Two SFP+ modules slide side by side into a shielded housing on a network card, and this part forms its roof, sides and back. Take x back from the mouth, y from the middle, and z with the bays' floor at 0.25. Each bay is 14 wide, 8.95 high and 48.8 long, centred on y ±7.75. The board is 1.57 thick and begins at x 4.5; its face meets z 0 at x 48.8 and falls away 1.5° towards the mouth. A separate floor, 0.3 thick, latches the modules and is welded to the outside of the walls by lips 3 wide at x 1.5, 19.8 and 29.8. A divider with walls at y ±0.625 is welded into the roof by tabs 1.5 long at x 11.4, 23 and 43.9. Contact foil hooks round the mouth, which must still stop the modules. Data tracks leave under the back at y -9.95, -5.15, 5.55 and 10.35. A module may be pulled with 90 N. Nothing may be soldered after the connectors are on, and 20,000 are made yearly.

Nickel silver strip, 0.25 thick, needs no plating on its cut edges and can be spot-welded. A progressive die cuts it flat, then folds down the sides and back.

Because the board slopes away, the side walls carry wedge-shaped skirts from x 5 that close the gap. Thirteen needle-eye legs, ten on the sides and three at the back, press into plated holes without solder. Each is 1.2 wide for a 1.05 hole, and its eye lets it close. The back is solid except for four notches, 2 wide and 0.3 high, that bridge the data tracks.

Notches 0.4 deep in the mouth sink the foil's hooks, so the module's shoulder meets the shell. Cut-outs at the walls' feet let the floor's lips pass round, and six roof slots take the divider's tabs with 0.05 play. Twenty-four vents of 1.8 mm open the roof.

The estimate puts the folded rear corners at risk from 30 N, but the 90 N pull hardly reaches them. It enters through the floor's lips and leaves by the side walls' legs. With one module pulled, 7.75 off the middle, the nearer wall takes at most 90 × (14.875 + 7.75) / 29.75 = 68 N, or 14 N on each of its five legs: 58 MPa of shear in a neck of 0.95 × 0.25. The back, 29.4 wide, 0.25 thick and 9.2 high, bends with 12EI/h³ = 74 N/mm at E 125 GPa, so the roof would have to move 0.4 forwards to put 30 N on it. Legs pressed tight in their holes give less than 0.05, which leaves the back under 4 N.

The part in CadQuery (millimetres):

```python
"""Cage shell."""

from math import radians, tan
import cadquery as cq

BAY_W, BAY_H, CAGE_L, BAY_PITCH = 14, 8.95, 48.8, 15.5
STRIP_T = 0.25
STRIP_R = 0.25
SLIT = 0.3
TILT, SKIRT_X = 1.5, 5  # the mouth is tilted up, so that ports and latches lie in the opening that PCIe allows in the card's bracket
BAYS = (-BAY_PITCH / 2, BAY_PITCH / 2)
CAGE_W, CAGE_H = BAY_PITCH + BAY_W + 2 * STRIP_T, BAY_H + 2 * STRIP_T
WALL_Y, LEAF_Y = (CAGE_W - STRIP_T) / 2, (BAY_PITCH - BAY_W - STRIP_T) / 2
BACK_X, ROOF_Z = CAGE_L - STRIP_T / 2, CAGE_H - STRIP_T / 2
VENT_D, VENT_X, VENT_PITCH, VENT_SPREAD, CORNER_RELIEF = 1.8, 13.3, 8.9, 4.2, 0.9
WALL_LEGS = {-WALL_Y: (17, 27, 37.5, 42, 46.5), WALL_Y: (13, 22.5, 32.5, 37.5, 42.5)}
DIVIDER_LEGS = {-LEAF_Y: (15.5, 32), LEAF_Y: (24, 44)}
REAR_LEGS, PAIRS_Y, PAIRS_W = (-14, 0, 14), (2.6, -2.2), 2  # the rear wall bridges each port's two data pairs
LEG_NECK = 0.95
LEG_W = 1.2
LEG_L = 2.2
EYE_W = 0.5
EYE_L = 1.3
TABS_X = (11.4, 23, 43.9)
TAB_L = 1.5
PLAY = 0.05
LIPS_X = (1.5, 19.8, 29.8)
LIP_L = 3
LIP_R = 0.6
HOOK_NOTCH = 0.4
SIDE_Z0 = 2.7
SIDE_Z1 = 8.3


def lift(x):
    """How high the tilted cage stands over the board, x behind its mouth."""
    return (CAGE_L - x) * tan(radians(TILT))


def span(plane, u0, u1, v0, v1):
    """A rectangle on a workplane, by its edges."""
    return plane.moveTo((u0 + u1) / 2, (v0 + v1) / 2).rect(abs(u1 - u0), abs(v1 - v0))


def leg():
    """Needle-eye press-fit leg that hangs from the face of the board."""
    half = [(LEG_NECK / 2, STRIP_T), (LEG_NECK / 2, 0), (LEG_W / 2, -0.35), (LEG_W / 2, -1.35), (0.2, -LEG_L)]
    eye = cq.Workplane("XZ").center(0, -0.85).slot2D(EYE_L, EYE_W, 90).extrude(STRIP_T, both=True)
    return (
        cq.Workplane("XZ")
        .polyline([(-u, v) for u, v in half] + half[::-1])
        .close()
        .extrude(STRIP_T / 2, both=True)
        .edges("|Y and (<X or >X)")
        .fillet(0.5)
        .edges("|Y and <Z")
        .fillet(0.15)
        .cut(eye)
    )


t, r = STRIP_T, STRIP_R

# roof and side walls
inside = (
    cq.Workplane("XY")
    .box(CAGE_L, CAGE_W - 2 * t, CAGE_H - t, centered=(False, True, False))
    .edges("|X and >Z")
    .fillet(r)
)
shell = (
    cq.Workplane("XY")
    .box(CAGE_L, CAGE_W, CAGE_H, centered=(False, True, False))
    .edges("|X and >Z")
    .fillet(r + t)
    .cut(inside)
)

# the walls reach down to the board
for y, xs in WALL_LEGS.items():
    skirt = (
        cq.Workplane("XZ", origin=(0, y, 0))
        .polyline([(SKIRT_X, 0), (SKIRT_X, -lift(SKIRT_X)), (CAGE_L, 0)])
        .close()
        .extrude(t / 2, both=True)
    )
    shell = shell.union(skirt)
    for x in xs:
        shell = shell.union(leg().translate((x, y, 0)).rotate((CAGE_L, 0, 0), (CAGE_L, 1, 0), -TILT))

relief = span(cq.Workplane("XZ"), CAGE_L - CORNER_RELIEF, CAGE_L, CAGE_H - CORNER_RELIEF, CAGE_H)
shell = shell.cut(relief.extrude(CAGE_W, both=True))
for x in LIPS_X:
    gap = span(cq.Workplane("XZ"), x - LIP_L / 2 - SLIT, x + LIP_L / 2 + SLIT, -lift(0), t + LIP_R)
    shell = shell.cut(gap.extrude(CAGE_W, both=True))

# notches sink the contact foil's hooks into the mouth, which is the module's stop
roof_notch = cq.Workplane("YZ").center(0, ROOF_Z).rect(CAGE_W - 2 * (t + r) - SLIT, 2 * t).extrude(HOOK_NOTCH)
side_notch = span(cq.Workplane("YZ"), -CAGE_W, CAGE_W, SIDE_Z0 - SLIT / 2, SIDE_Z1 + SLIT / 2).extrude(HOOK_NOTCH)
shell = shell.cut(roof_notch).cut(side_notch)

# rear wall
bend = (
    cq.Workplane("XZ")
    .moveTo(CAGE_L - CORNER_RELIEF, CAGE_H)
    .lineTo(CAGE_L - t - r, CAGE_H)
    .tangentArcPoint((CAGE_L, CAGE_H - t - r), relative=False)
    .lineTo(CAGE_L, CAGE_H - CORNER_RELIEF)
    .lineTo(CAGE_L - t, CAGE_H - CORNER_RELIEF)
    .lineTo(CAGE_L - t, CAGE_H - t - r)
    .tangentArcPoint((CAGE_L - t - r, CAGE_H - t), relative=False)
    .lineTo(CAGE_L - CORNER_RELIEF, CAGE_H - t)
    .close()
    .extrude(CAGE_W / 2 - CORNER_RELIEF, both=True)
)
back = cq.Workplane("YZ", origin=(BACK_X, 0, 0))
pairs = (
    back.pushPoints([(y + v, 0) for y in BAYS for v in PAIRS_Y])
    .rect(PAIRS_W, 2 * SLIT)
    .extrude(t, both=True)
)
rear = (
    span(back, t + PLAY - CAGE_W / 2, CAGE_W / 2 - t - PLAY, 0, CAGE_H - CORNER_RELIEF)
    .extrude(t / 2, both=True)
    .cut(pairs)
)
for y in REAR_LEGS:
    rear = rear.union(leg().rotate((0, 0, 0), (0, 0, 1), 90).translate((BACK_X, y, 0)))
shell = shell.union(bend).union(rear)

# vents and slots for the divider's tabs
vents = [(VENT_X + i * VENT_PITCH, y) for y in BAYS for i in range(4)]
vents += [
    (VENT_X + (i + 0.5) * VENT_PITCH, y + v) for y in BAYS for i in range(4) for v in (-VENT_SPREAD, VENT_SPREAD)
]
roof = cq.Workplane("XY", origin=(0, 0, ROOF_Z))
shell = shell.cut(roof.pushPoints(vents).circle(VENT_D / 2).extrude(t, both=True))
shell = shell.cut(
    roof.pushPoints([(x, y) for x in TABS_X for y in DIVIDER_LEGS])
    .rect(TAB_L + 2 * PLAY, t + 2 * PLAY)
    .extrude(t, both=True)
)

result = shell
```
